One of two crossing blades in light one-hand scissors for thinning grapes. Datum: pivot axis at x = y = 0, points toward +x, own handle toward +y, mating plane z = 0, this blade below it.

- Points at x = 45.5; at least 28 mm of edge. It cuts 1 to 4 mm green stalks against a blade whose edge is reflected in y = 0. Closed, the edge ends overlap by 0.6 mm.
- Edges must press together where they cross, though stalks wedge them apart.
- Closed pair: 5 mm across at most, 10 mm behind the points.
- Pivot: fixed on a 3 mm stem, between a 3.9 mm shoulder at z = 0 and a 7 mm washer at z = −1.9.
- Plastic handle bar, 6.5 mm thick or more, round its rear: y 2.3 to 11.4 at x = −45, 4.2 to 13.7 at −64, 4.9 to 11.9 at −78. The plastic begins at x = −28, and the hand loop's front post rises from it toward +y: x −41 to −32 at y = 13.
- Squeeze: 100 N toward −y at x = −71.
- Rule marks 30 and 40 mm from the points, on the outer face.
- Rain, sap; 50,000 a year.

Rain and a lasting edge call for a stainless steel that hardens: 420, stamped from 2 mm strip, hardened and ground to the 1.9 mm that the pivot leaves. A black non-stick coat sheds sap.

From x = 5 the blade bows toward its mate, 0.3 mm by the point, so closing springs the edges together. The 32 mm edge slants 4.4°, which makes the crossing travel from heel to point. A 26° bevel thins the blade behind a 60° honed facet. Ten millimetres behind the point it is 3 mm wide, and its bevelled section has a modulus of only 0.94 mm³. 100 N squeezed on something hard at the very point puts 100 × 71/45.5 = 156 N there, and 156 × 10/0.94 = 1,660 MPa in the edge. That is past yield, about 1,400 MPa, so the tip can bend or chip: the user must be told to keep it off wire.

The shank narrows to 5.4 mm at x = −13, where the squeeze gives 100 × 58/9.2 = 630 MPa, under half of yield. The tang ends at x = −79.5, past the hand force, and plastic runs through its 3 mm hole to lock it.

The two marks are engraved 0.15 mm deep while the steel is soft.

The model, in CadQuery:

```python
"""Front blade."""

from math import asin, cos, radians, sin, tan
import cadquery as cq

STRIP_T = 2
FACE_STOCK = 0.1  # ground off the inner face
BLADE_T = STRIP_T - FACE_STOCK
POINT_X, POINT_Y = 45.5, 0.3  # front end of the edge; closed, it lies just past the centre line
EDGE_L, EDGE_SLANT = 32.2, 4.4  # the edge's length, and its degrees to the centre line
HEEL_X = POINT_X - EDGE_L
BOW, BOW_X = 0.3, 5  # its rise at the point, and where it starts
BOW_R = (POINT_X - BOW_X) ** 2 / (2 * BOW)
TIP = [(HEEL_X, 3.1, 0), (POINT_X, 0.6, 0.3), (POINT_X, -0.4, 0.6), (43, -1.3, 10), (-6.2, -5.1, 1)]
SHANK_INSIDE = [(-12.7, 0.3, 1.5), (-31, 0.3, 1), (-32, 0.1, 1), (-36.7, 0.1, 1)]
TANG = [(-38.8, 4.2, 1), (-46, 4.4, 10), (-62, 6.2, 20), (-79.5, 6.8, 1.2), (-79.5, 9.6, 1.2), (-63, 11, 20),
        (-42, 8.8, 3), (-36.5, 13, 1.5), (-31.5, 9, 2)]  # its spur backs the loop's front post
SHANK_OUTSIDE = [(-26.5, 8.7, 2), (-23, 6.7, 8)]
BLANK = TIP + SHANK_INSIDE + TANG + SHANK_OUTSIDE
KEY_HOLE_D, KEY_HOLE_AT = 3, (-35.5, 7)  # the plastic runs through it and locks the tang
EDGE_ANGLE = 60  # the honed facet, which comes out 0.6 wide
BEVEL_ANGLE, BEVEL_LAND = 26, 0.4  # the 3 mm wide bevel, and the land that it leaves for the hone
BEVEL_X = 14.6  # where the wide bevel starts to run out
RUN_OUT = (-6, 6)  # the way the wheel leaves the heel
BACK_PATH, BACK_Z, BACK_ANGLE = [(0, -5.8), (47, -0.5)], -1.2, 33  # the chamfer along the back
TICK_PITCH = 10
FRONT_TICKS = {3: (-2.6, -0.8), 4: (-2.7, 0.6)}
GRAVER_D, BLADE_TICK_DEPTH = 1, 0.15
RIVET_HOLE_D = 3


def bow_z(x):
    """How far the bow lifts the blade at x."""
    return (x - BOW_X) ** 2 / (2 * BOW_R)


def edge_path(heel_x, angle):
    """From beyond the point, along the edge to heel_x, and out of the blade; set out so that a facet of that angle rises with the bow."""
    front, heel = [(x, POINT_Y + (POINT_X - x) * tan(radians(EDGE_SLANT)) - bow_z(x) / tan(radians(angle)))
                   for x in (POINT_X + 1, heel_x)]
    return [front, heel, (heel[0] + RUN_OUT[0], heel[1] + RUN_OUT[1])]


BEVELS = [(edge_path(BEVEL_X, BEVEL_ANGLE), -BEVEL_LAND, BEVEL_ANGLE), (BACK_PATH, BACK_Z, BACK_ANGLE)]
HONED_EDGE = (edge_path(HEEL_X, EDGE_ANGLE), 0, EDGE_ANGLE)


def ticks(spans):
    """x, from y and to y of each tick."""
    return [(POINT_X - cm * TICK_PITCH, *span) for cm, span in spans.items()]


def outline(corners):
    """An outline with rounded corners, below the blade."""
    shape = cq.Workplane("XY", origin=(0, 0, -STRIP_T))
    for i, (x, y, radius) in enumerate(corners):
        corner = cq.Vector(x, y)
        before = (cq.Vector(*corners[i - 1][:2]) - corner).normalized()
        after = (cq.Vector(*corners[(i + 1) % len(corners)][:2]) - corner).normalized()
        half = before.getAngle(after) / 2
        start = corner + before * (radius / tan(half))
        end = corner + after * (radius / tan(half))
        shape = shape.lineTo(start.x, start.y) if i else shape.moveTo(start.x, start.y)
        if radius:
            middle = corner + (before + after).normalized() * (radius / sin(half) - radius)
            shape = shape.threePointArc((middle.x, middle.y), (end.x, end.y))
    return shape.close()


def bevel(path, z, angle):
    """What the wheel takes off the outer face."""
    waste = cq.Workplane().box(4 * POINT_X, POINT_X, 4 * STRIP_T)
    for start, end in zip(path, path[1:]):
        along = cq.Vector(*end) - cq.Vector(*start)
        left = cq.Vector(0, 0, 1).cross(along).normalized()
        normal = left * sin(radians(angle)) + cq.Vector(0, 0, cos(radians(angle)))
        above = (
            cq.Workplane(cq.Plane(origin=(*start, z), xDir=along, normal=normal))
            .rect(8 * POINT_X, 8 * POINT_X)
            .extrude(4 * POINT_X)
        )
        waste = waste.cut(above)
    return waste


def blade(hole_d):
    """The bowed blank with its holes and bevels."""
    start, end, rise = min(BLANK)[0] - 1, POINT_X + 1, bow_z(POINT_X + 1)
    radius = ((end - BOW_X) ** 2 + rise**2) / (2 * rise)
    half = asin((end - BOW_X) / radius) / 2
    middle_x, middle_z = BOW_X + radius * sin(half), radius * (1 - cos(half))
    strip = (
        cq.Workplane("XZ", origin=(0, POINT_X, 0))
        .moveTo(start, 0)
        .lineTo(BOW_X, 0)
        .threePointArc((middle_x, middle_z), (end, rise))
        .lineTo(end, rise - BLADE_T)
        .threePointArc((middle_x, middle_z - BLADE_T), (BOW_X, -BLADE_T))
        .lineTo(start, -BLADE_T)
        .close()
        .extrude(2 * POINT_X)
    )
    blank = (
        outline(BLANK[::-1])
        .moveTo(0, 0)
        .circle(hole_d / 2)
        .moveTo(*KEY_HOLE_AT)
        .circle(KEY_HOLE_D / 2)
        .extrude(2 * STRIP_T)
    )
    steel = strip.intersect(blank)
    for facet in [*BEVELS, HONED_EDGE]:
        steel = steel.cut(bevel(*facet))
    return steel


result = blade(RIVET_HOLE_D)
z = -BLADE_T + BLADE_TICK_DEPTH - GRAVER_D / 2
r = GRAVER_D / 2
d = r * sin(radians(45))

for x, start, end in ticks(FRONT_TICKS):
    tick = (
        cq.Workplane("XY", origin=(x, 0, z))
        .moveTo(0, start - r)
        .threePointArc((d, start - d), (r, start))
        .lineTo(r, end)
        .threePointArc((d, end + d), (0, end + r))
        .close()
        .revolve(360, (0, 0, 0), (0, 1, 0))
    )
    result = result.cut(tick)
```
